Once a turn, a small flag on a rotary table has to interrupt the beam of a slotted home switch. It is fixed to the side of the table's 70 mm ring by two M2.5 screws, 12 degrees to each side of its middle and 7 mm below the table's face, and its blade must pass through the switch's slot at a radius of 49 to 50 mm, hanging to 9 mm below the face. The fixed housing lies 10 mm below the face, the switch's bracket on it takes up to 0.8 mm more under the blade, fixtures cover the face itself, so nothing may rise above it, and the table turns at up to 200 rpm indoors; 1,200 flags a year.

The flag carries no load, so 0.8 mm DC01 sheet is enough: laser-cut, formed, tumbled and nickel-plated against rust.

Its arm leaves the ring 0.5 mm below the table's face, reaches out 15 mm to a radius of 50 mm, and turns down into a blade 6 mm wide. The blade ends 1 mm above the housing, which leaves 0.2 mm over the thickest bracket. An arm bent 1 degree too low would sink 0.26 mm and rub, so the tip's height is checked when the flag is fitted. All bends have an inside radius equal to the sheet's thickness.

The foot is 5 mm high. A flat foot would touch a round ring only along a line, so its two ears are bent back 12 degrees and lie tangent to the ring at their screws. Two screws also stop the flag from turning, which would shift the home position. Corners are rounded to 0.8 mm. The thin arm is a compromise: a knock of about 8 N on the tip bends it, but a new flag takes only two screws.

CAD program (CadQuery, mm):

```python
"""Home flag. The back of its foot touches the output ring at the origin, level with the screws and 7 below the table's face; the arm points to -Y."""

import math
import cadquery as cq

CLEARANCE = {2.5: 2.7, 3: 3.4, 4: 4.5}
RING_D = 70
FLAG_T, FLAG_BEND_R, FLAG_W = 0.8, 0.8, 6
FLAG_REACH, FLAG_TOP, FLAG_TIP = 15, 6.5, -2
FLAG_FOOT_H, FLAG_EAR, FLAG_CORNER = 5, 3.5, 0.8  # each ear ends FLAG_EAR past its screw
FLAG_M = 2.5
FLAG_SCREW_ANGLE = 12
FLAG_KINK = RING_D / 2 * math.tan(math.radians(FLAG_SCREW_ANGLE / 2))  # middle to each ear's bend, and from there to its screw


def polar(radius, angle):
    return radius * math.cos(math.radians(angle)), radius * math.sin(math.radians(angle))


FLAG_ANGLES = [-90 + s * FLAG_SCREW_ANGLE for s in (1, -1)]


def radial(angle, radius, z):
    """A place on a round wall, with its Z pointing outward."""
    return cq.Plane(origin=(*polar(radius, angle), z), xDir=(0, 0, 1), normal=(*polar(1, angle), 0))


t, inside, outside = FLAG_T, FLAG_BEND_R, FLAG_BEND_R + FLAG_T
ear = cq.Vector(*polar(1, FLAG_SCREW_ANGLE), 0)
normal = cq.Vector(ear.y, -ear.x, 0)
kink = cq.Vector(FLAG_KINK, 0, 0)
end = kink + ear * (FLAG_KINK + FLAG_EAR)

# each ear lies tangent to the ring at its screw
outer_kink = kink + cq.Vector(t * math.tan(math.radians(FLAG_SCREW_ANGLE / 2)), -t, 0)
half = [(p.x, p.y) for p in (kink, end, end + normal * t, outer_kink)]
foot = (
    cq.Workplane("XY")
    .workplane(offset=-FLAG_FOOT_H / 2)
    .polyline(half + [(-x, y) for x, y in reversed(half)])
    .close()
    .extrude(FLAG_FOOT_H)
)
foot = foot.edges("|Z").edges(">>Y[1]").fillet(inside)
foot = foot.edges("|Z").edges("<Y").fillet(outside)

arm = (
    cq.Workplane("YZ")
    .polyline([(0, 0), (0, FLAG_TOP), (-FLAG_REACH, FLAG_TOP), (-FLAG_REACH, FLAG_TIP), (t - FLAG_REACH, FLAG_TIP),
               (t - FLAG_REACH, FLAG_TOP - t), (-t, FLAG_TOP - t), (-t, 0)])
    .close()
    .extrude(FLAG_W / 2, both=True)
)
arm = arm.edges("|X").edges(">>Z[-2]").fillet(inside)
arm = arm.edges("|X").edges(">Z").fillet(outside)


def is_corner(e):
    """An edge across the sheet at an ear's end, the arm's tip or the arm's root."""
    if e.geomType() != "LINE" or abs(e.Length() - t) > 1e-6:
        return False
    c = e.Center()
    return abs(c.x) > end.x - t or min(abs(c.z - z) for z in (FLAG_TIP, FLAG_FOOT_H / 2)) < 1e-6


flag = foot.union(arm)
flag = flag.edges().filter(is_corner).fillet(FLAG_CORNER)

for a in FLAG_ANGLES:
    screw_hole = (
        cq.Workplane(radial(a, RING_D / 2, 0))
        .circle(CLEARANCE[FLAG_M] / 2)
        .extrude(2 * t, both=True)
        .translate((0, RING_D / 2, 0))
    )
    flag = flag.cut(screw_hole)

result = flag
```
